A step ladder's left front rail ends in this foot, which must grip smooth household floors and stay on when the ladder is dragged; 20,000 a year. The rail is a channel, 68 mm deep with 22 mm flanges and 1.3 mm walls, that leans 15° back and 2.3° sideways and is cut level 7 mm above the floor. A 1.2 mm metal plate, 2 mm larger all round than the rail's section, must sit directly under that end and spread its load of up to 1,150 N. A headed pin, 18 mm above the floor at the middle of the web, holds the foot: its 8 mm shoulder bears on the web from outside, and its 5 mm tail is rolled over inside to 7.5 mm.

Grip and a cushion under a metal rail call for rubber. I use EPDM of 80 Shore A, compression-moulded round the plate, so that foot and plate go on as one.

The foot is a 4 mm sleeve that follows the channel, with a socket drawn along the leaning rail and a sole cut level. At the heel it reaches 24 mm up from the floor, measured along the rail. The socket's mouth widens by 0.8 mm over its last 3 mm to lead the rail in. Three 3 mm pins in the mould hold the plate at its height and leave holes in the sole.

Grooves run across the sole, 7 mm apart and 1.5 mm deep, and give edges against sliding fore and aft.

Two holes are drilled after moulding: 8 mm through the outer wall for the shoulder, and 10 mm through the inner wall, so that the tail can be rolled over against metal instead of rubber.

The part in CadQuery (millimetres):

```python
"""Left front foot, in the rail's own coordinates: from the heel at floor level, x runs forward along the web, y inward and z up the leaning rail, so the sole lies aslant."""

from math import cos, radians, sin
import cadquery as cq

LEAN = 15
FLARE = 2.3
EDGE_R = 0.4  # least corner of an extrusion die
RAIL_DEPTH, RAIL_FLANGE = 68, 22
RAIL_WALL = 1.3
HEEL_R = 1.5
BULB_T = 3.2
FOOT_WALL = 4
FOOT_CORNER_R = 2
FRONT_FOOT = 24
FOOT_RIVET_HEIGHT = 18
SOLE, PLATE_T, PLATE_RIM, PLATE_R = 7, 1.2, 2, 0.8  # the rail ends SOLE above the floor, on a moulded-in plate that spreads its load
PLATE_PIN = 3  # three pins of the mould hold the plate up
GROOVE_PITCH, GROOVE_WIDTH, GROOVE_DEPTH = 7, 3, 1.5  # across the sole
MOUTH, MOUTH_DEPTH, FOOT_WINDOW = 0.8, 3, 10  # the mouth leads the rail in; the window lets the rivet's tail set on the web
PIN_D = 8


def along(lean, x, height):
    """How far up a leaning frame a point lies, x in front of the frame's back and at a height over the floor."""
    return (height + x * sin(radians(lean))) / cos(radians(lean))


def channel(grow=0, heel=HEEL_R, tip=EDGE_R):
    """Front rail; grown all round, it is the outline of its foot."""
    x0, x1, y0, y1, t = -grow, RAIL_DEPTH + grow, -grow, RAIL_FLANGE + grow, RAIL_WALL + 2 * grow
    return [(x0, y0, heel), (x1, y0, heel), (x1, y1, tip), (x1 - t, y1, tip), (x1 - t, y0 + t, tip),
            (x0 + t, y0 + t, tip), (x0 + t, y1, tip), (x0, y1, tip)]


def rounded(corners):
    """The outline through corners (x, y, radius)."""
    face = cq.Face.makeFromWires(cq.Wire.makePolygon([cq.Vector(x, y, 0) for x, y, _ in corners], close=True))
    for radius in sorted({r for _, _, r in corners}):
        spots = [cq.Vector(x, y, 0) for x, y, r in corners if r == radius]
        face = face.fillet2D(radius, [v for v in face.Vertices() if any((v.Center() - spot).Length < 0.001 for spot in spots)])
    return face.outerWire()


def ground(height=0):
    """A level plane with its origin on the rail's heel and x along the web."""
    lean, flare = radians(LEAN), radians(FLARE)
    rise = cq.Vector(sin(lean), -cos(lean) * sin(flare), cos(lean) * cos(flare))
    return cq.Plane(origin=(0, 0, height / rise.z), xDir=cq.Vector(0, 1, 0).cross(rise), normal=rise)


def above(height=0):
    """All the room over a level plane."""
    return cq.Workplane(ground(height)).box(300, 300, 150, centered=(True, True, False))


def make_sole_plate():
    corners = [(x / cos(radians(LEAN)), y, r) for x, y, r in channel(PLATE_RIM, PLATE_R, PLATE_R)]
    plate = cq.Workplane("XY").add(rounded(corners)).toPending().extrude(PLATE_T / 2, both=True)
    return cq.Workplane(obj=plate.val().moved(ground(SOLE - PLATE_T / 2).location))


def socket():
    """The end of a rail as it stands in its foot, and the mouth that leads it in."""
    sections = [
        rounded(channel(grow)).moved(cq.Location(cq.Vector(0, 0, z)))
        for z, grow in [(-FRONT_FOOT, 0), (FRONT_FOOT - MOUTH_DEPTH, 0), (FRONT_FOOT, MOUTH)]
    ]
    return cq.Workplane(obj=cq.Solid.makeLoft(sections, True)).intersect(above(SOLE))


def make_grooves():
    grooves = cq.Workplane(ground()).transformed(rotate=(90, 0, 0), offset=(RAIL_DEPTH / 2, 0, 0))
    count = RAIL_DEPTH // GROOVE_PITCH
    for i in range(count):
        x = (i - (count - 1) / 2) * GROOVE_PITCH
        grooves = (
            grooves.moveTo(x - GROOVE_WIDTH / 2, 0)
            .lineTo(x + GROOVE_WIDTH / 2, 0)
            .lineTo(x, GROOVE_DEPTH)
            .close()
        )
    return grooves.extrude(RAIL_DEPTH, both=True)


def moulding():
    """A rubber sleeve over a rail's end, with a level, grooved sole."""
    pins = (
        cq.Workplane("XY")
        .pushPoints([(0, RAIL_FLANGE), (RAIL_DEPTH / 2, 0), (RAIL_DEPTH, RAIL_FLANGE)])
        .circle(PLATE_PIN / 2)
        .extrude(FRONT_FOOT, both=True)
        .cut(above(SOLE - PLATE_T))
    )
    return (
        cq.Workplane("XY")
        .add(rounded(channel(FOOT_WALL, FOOT_CORNER_R, FOOT_CORNER_R)))
        .toPending()
        .extrude(FRONT_FOOT, both=True)
        .intersect(above())
        .cut(make_grooves())
        .cut(socket())
        .cut(make_sole_plate())
        .cut(pins)
    )


# for the rivet's shoulder through the outer wall, for its tail through the inner one
across, slot = 2 * FOOT_WALL + BULB_T, FOOT_WALL + RAIL_WALL / 2
seat = cq.Workplane("XZ", origin=(RAIL_DEPTH / 2, -FOOT_WALL, along(-LEAN, RAIL_DEPTH / 2, FOOT_RIVET_HEIGHT)))
shoulder = seat.circle(PIN_D / 2).extrude(-slot)
window = seat.workplane(offset=-slot).circle(FOOT_WINDOW / 2).extrude(-(across - slot), combine=False)

result = moulding().cut(shoulder).cut(window)
```
